This block carries the gas parts of a silane mass flow controller; gas passes flow discs, rises beside the valve's orifice and leaves beneath it. In mm from its middle (x to the inlet) and from the panel, it takes M12 x 1 end fittings with 12 x 1.5 O-rings at x ±38.5, height 12.7; 9.5 discs clamped at x 11.5 by an M6 screw, behind a 10.8 filter; sensor spigots of 2 with 1.5 O-rings at x 1 and 19, with M2.5 screws at (-5.6, -3.5) and (25.6, 3.5); and at x -24.2 an M4 x 0.5 orifice on a 4 x 1 O-ring, a 16 ring seated 1.5 deep, and a flange on four M3 screws 17.5 square. M4 panel screws enter at ±(34.5, 9) and M3 case screws at (13, -7.4), (29, -7.4), (-6.3, 5.5) and (31, 7); limits are 64 bar and 400 g, at 4,000 a year.

The panel screws set the section: at 25 mm, 12.5 − 9 − 2 = 1.5 mm of steel stays outside their M4 threads. A 316L block 77 mm long and 25 mm square weighs 7.7 × 2.5 × 2.5 × 8 = 385 g before drilling, which takes out about 47 g, so it meets the mass limit at about 338 g; at 26 mm it would weigh about 370 g and meet it too. Pressure asks for less: where a case screw's hole leaves 1.8 mm of wall beside the inlet thread, 6.4 × 6 / 1.8 = 21 MPa.

I mill it from bar, with straight passages drilled from open faces, so no hole needs a plug that could leak. The 10 mm main bore ends in a flat floor for the discs. A 5 mm passage runs on from there, and a 1.5 mm riser lifts the gas into the valve recess, 5.5 mm from the orifice's axis and clear of its O-ring. The outlet passage starts under the orifice. Between the two sides 2.7 mm of steel remains, so gas can only cross through the valve.

The sensor O-rings sit in 4.3 mm bores, which squeeze them radially by (1.5 − 1.15) / 1.5 = 23%.

The model, in FreeCAD:

```python
"""Body."""

import math
import FreeCAD as App
import Part
from FreeCAD import Vector

PITCH = {2.5: 0.45, 3: 0.5, 4: 0.7, 6: 1}
BODY_L, BODY_W, BODY_H = 77, 25, 25
AXIS_Z = 12.7
FOOT_HOLES, FOOT_M, FOOT_DEEP = [(-34.5, -9), (34.5, 9)], 4, 6  # MFC foot, 69 x 18
PORT_M, PORT_PITCH, PORT_TAPPED, PORT_DEEP = 12, 1, 9.9, 11.5
PORT_D = PORT_M - PORT_PITCH
BORE_D, BORE_FLOOR_X = 10, 11.5  # room of the flow discs
STACK_M, STACK_TAPPED, PASSAGE_D = 6, 8.5, 5
VALVE_X, CHAMBER_D, CHAMBER_DEEP = -24.2, 16, 1.5
CHAMBER_Z = BODY_H - CHAMBER_DEEP
DUCT_D, FEED_X, PASSAGE_END = 1.5, VALVE_X + 5.5, VALVE_X + 4.5  # sensor taps and the way up into the valve
TAPPED = {2.5: 4.8, 3: 6}  # depth of the threads in the top
GLAND_DEEP = 1.15
GLAND_OVER = 3.7
FINE_DEEP = 0.75
FINE_OVER = 2.5
TAP_GLAND = 4.3
TAP_DEEP = 2.2
TAP_MOUTH = 4.9
SENSOR_X = 10
LEG_X = 9
LUG_X = 15.6
LUG_Y = 3.5
SENSOR_M = 2.5
SENSOR_TAPS = [(SENSOR_X + s * LEG_X, 0) for s in (-1, 1)]
SENSOR_HOLES = [(SENSOR_X + s * LUG_X, s * LUG_Y) for s in (-1, 1)]
BOLT_M = 3
BOLT_SQUARE = 17.5
BOLTS = [(a * BOLT_SQUARE / 2, b * BOLT_SQUARE / 2) for a, b in ((-1, -1), (1, -1), (1, 1), (-1, 1))]
ORIFICE_M = 4
ORIFICE_PITCH = 0.5
ORIFICE_TAPPED = 7.2
FLOOR_HOLES = [(13, -7.4), (29, -7.4), (-6.3, 5.5), (31, 7)]
MAIN_AXIS = App.Placement(Vector(0, 0, AXIS_Z), App.Rotation(Vector(1, 1, 1), 120))  # z turned to x


def rod(d, z0, z1, x=0, y=0):
    return Part.makeCylinder(d / 2, abs(z1 - z0), Vector(x, y, min(z0, z1)))


def bore(d, x0, x1):
    """A rod along the main axis of the body, from x0 to x1."""
    return rod(d, x0, x1).transformed(MAIN_AXIS.toMatrix())


def tapped(m, z0, z1, x, y):
    """A blind thread from z0 to z1, drilled two pitches deeper."""
    return [
        rod(m, z0, z1, x, y),
        rod(m - PITCH[m], z1, z1 + math.copysign(2 * PITCH[m], z1 - z0), x, y),
    ]


def port(side):
    """An end face of the body: 1 the inlet, -1 the outlet."""
    end = side * BODY_L / 2
    return [
        bore(PORT_M + GLAND_OVER, end, end - side * GLAND_DEEP),
        bore(PORT_M, end, end - side * PORT_TAPPED),
        bore(PORT_D, end, end - side * PORT_DEEP),
    ]


body = Part.makeBox(BODY_L, BODY_W, BODY_H, Vector(-BODY_L / 2, -BODY_W / 2, 0))

cuts = port(1) + port(-1)

# main bore, on to the valve, and out from under its orifice
cuts += [
    bore(BORE_D, BORE_FLOOR_X, BODY_L / 2),
    bore(STACK_M, BORE_FLOOR_X, BORE_FLOOR_X - STACK_TAPPED),
    bore(PASSAGE_D, BORE_FLOOR_X, PASSAGE_END),
    bore(PASSAGE_D, VALVE_X, -BODY_L / 2),
]

cuts += [
    rod(CHAMBER_D, CHAMBER_Z, BODY_H, VALVE_X),
    rod(ORIFICE_M + FINE_OVER, CHAMBER_Z, CHAMBER_Z - FINE_DEEP, VALVE_X),
    rod(ORIFICE_M, CHAMBER_Z, CHAMBER_Z - ORIFICE_TAPPED, VALVE_X),
    rod(ORIFICE_M - ORIFICE_PITCH, CHAMBER_Z, AXIS_Z, VALVE_X),
]

for x, y in [(FEED_X, 0)] + SENSOR_TAPS:
    cuts.append(rod(DUCT_D, AXIS_Z, BODY_H, x, y))

for x, y in SENSOR_TAPS:
    cuts.append(rod(TAP_GLAND, BODY_H, BODY_H - TAP_DEEP, x, y))
    cuts.append(Part.makeCone(TAP_MOUTH / 2, TAP_GLAND / 2, (TAP_MOUTH - TAP_GLAND) / 2,
                              Vector(x, y, BODY_H), Vector(0, 0, -1)))

for x, y in SENSOR_HOLES:
    cuts += tapped(SENSOR_M, BODY_H, BODY_H - TAPPED[SENSOR_M], x, y)

for x, y in [(VALVE_X + x, y) for x, y in BOLTS] + FLOOR_HOLES:
    cuts += tapped(BOLT_M, BODY_H, BODY_H - TAPPED[BOLT_M], x, y)

for x, y in FOOT_HOLES:
    cuts += tapped(FOOT_M, 0, FOOT_DEEP, x, y)

for tool in cuts:
    body = body.cut(tool)

result = body.removeSplitter()
Part.show(result)
```
